Five times a year we need the piece that closes the front of a battery tub and carries small electrical units ahead of it, on a machine for dusty sites. With x from the middle, y rearward and z up from the ground, the tub's 5 mm sides end at x ±130 along y −495, then slope at 45 degrees from z 135 towards its floor, which begins at y −455, has its top at z 90 and is flat between x ±120; the units need a level shelf at z 280 forward to y −635, welded along x ±130 to the 5 mm shelves of the hull's sides, which lie at the same height. Two 40 mm fans sit behind the wall at x ±24, z 172, with M4 screws on a 32 mm square, and their hood has M5 screws at x ±105; on the shelf, M5 screws come at x −103 and −47, y −535, and at x 25 and 95, y −530, while a receiver hangs below on M4 screws at x 35 and 115, y −590, its leads passing up at x 75. The units weigh 1.5 kg together.

A sloping chin, an upright wall and a level shelf follow one another, so a single sheet with two opposite bends covers them. I use 5 mm S235, which matches the tub's sides for welding. The part is laser-cut with all its holes, then bent.

The plate is 260 mm wide, to cover both tub sides. At its lower end a tongue carries on to the floor. It is narrower because the floor is flat for only 240 mm, and wider metal would meet the corner bends. With a plain tongue of 238 mm, and the full width ending at z 97, an opening about 6 mm wide and 7 mm high would let dust into the tub at each end. So the full width runs down to 0.1 mm from the tub's front edge, and the tongue narrows in two steps, to 248 and 240 mm, which follow the bends. The gaps that stay are under 2 mm, and a continuous seam closes them. The sloping edges of the tub's sides stop at z 99, which leaves a three-cornered notch with 4 mm legs above the plate at each side; the weld fills this too, and is ground flush.

Each fan breathes through three slots 6 mm wide, 22, 34 and 22 mm long, which follow its round outline and keep fingers out. A 20 mm hole takes the receiver's leads in a bush. The 1.5 kg of units hardly loads the shelf. The cut edges get a 0.3 mm chamfer, dressed by hand, because the piece is too long to tumble.

The part in CadQuery (millimetres):

```python
"""Nose plate."""

import math
import cadquery as cq

SIDES = (-1, 1)
CLEAR = {4: 4.5, 5: 5.5}
EDGE_BREAK = 0.3  # the cut edges of pieces that are too long to tumble are dressed by hand
HULL_T = 5
TUB_X = 130
SHELF_Z = 280
NOSE_Y = -635
TUB_Y = -495
CHIN = ((TUB_Y, 135), (TUB_Y + 40, 95))
BUSH_HOLE = 20
FAN_X, FAN_Z, FAN_BOLT, FILTER_BOLT = 24, 172, 16, 105
RECEIVER_AT, CONTACTOR_AT, FUSES_AT = (75, -590), (-75, -535), (60, -530)
# bolt size and distance of the bolts from the unit's centre
CONTACTOR = (5, 28)
FUSES = (5, 35)
RECEIVER = (4, 40)


def along_x(y, z):
    """Selects the edge along x whose middle is at (y, z)."""
    return cq.selectors.NearestToPointSelector((0, y, z))


# bent sheet: chin, back and shelf
chin_end = (CHIN[1][0] - 0.1, CHIN[1][1] + 0.1)
slant = HULL_T / math.sqrt(2)
inner_y, inner_z = TUB_Y - HULL_T, SHELF_Z - HULL_T
chin_z = CHIN[0][1] - HULL_T * math.tan(math.radians(22.5))

plate = (
    cq.Workplane("YZ")
    .polyline([
        chin_end,
        CHIN[0],
        (TUB_Y, SHELF_Z),
        (NOSE_Y, SHELF_Z),
        (NOSE_Y, inner_z),
        (inner_y, inner_z),
        (inner_y, chin_z),
        (chin_end[0] - slant, chin_end[1] - slant),
    ])
    .close()
    .extrude(TUB_X, both=True)
    .edges(along_x(*CHIN[0]) + along_x(inner_y, inner_z))
    .fillet(HULL_T)
    .edges(along_x(inner_y, chin_z) + along_x(TUB_Y, SHELF_Z))
    .fillet(2 * HULL_T)
)

# tongue that meets the floor, stepped along the tub's corner bends; a continuous seam closes the gaps
chin_plane = cq.Plane(origin=(0, *CHIN[1]), xDir=(1, 0, 0), normal=(0, -1, -1))
for far, inset in ((1.4, HULL_T + 1), (2.4, 2 * HULL_T)):
    plate = plate.union(
        cq.Workplane(chin_plane)
        .center(0, -far * math.sqrt(2))
        .rect(2 * (TUB_X - inset), 2 * HULL_T, centered=(True, False))
        .extrude(HULL_T)
    )

# fan slots
back = cq.Workplane("XZ", origin=(0, TUB_Y, 0))
for k in (-1, 0, 1):
    long = 17 - 6 * abs(k)
    plate = plate.cut(
        back.pushPoints([(s * FAN_X + k * 11, FAN_Z) for s in SIDES])
        .rect(6, 2 * long)
        .extrude(HULL_T)
        .edges("|Y")
        .fillet(2)
    )

# both rims of the outline and the slots, without the edges across the sheet and the ends of the bends
plate = (
    plate.edges()
    .filter(lambda e: abs(e.Length() - HULL_T) > 0.01)
    .filter(lambda e: abs(e.Length() - 2 * TUB_X) > 0.01 or e.Center().y < NOSE_Y + 1)
    .chamfer(EDGE_BREAK)
)

# fan and filter bolts
fan_bolts = [
    (s * FAN_X + i * FAN_BOLT, FAN_Z + j * FAN_BOLT)
    for s in SIDES for i in SIDES for j in SIDES
]
plate = plate.cut(back.pushPoints(fan_bolts).circle(CLEAR[4] / 2).extrude(HULL_T))
plate = plate.cut(
    back.pushPoints([(s * FILTER_BOLT, FAN_Z) for s in SIDES])
    .circle(CLEAR[5] / 2)
    .extrude(HULL_T)
)

# units on the shelf
shelf = cq.Workplane("XY", origin=(0, 0, SHELF_Z))
for (bolt, reach), (x, y) in (
    (RECEIVER, RECEIVER_AT),
    (CONTACTOR, CONTACTOR_AT),
    (FUSES, FUSES_AT),
):
    plate = plate.cut(
        shelf.pushPoints([(x + s * reach, y) for s in SIDES])
        .circle(CLEAR[bolt] / 2)
        .extrude(-HULL_T)
    )
plate = plate.cut(shelf.pushPoints([RECEIVER_AT]).circle(BUSH_HOLE / 2).extrude(-HULL_T))

result = plate
```
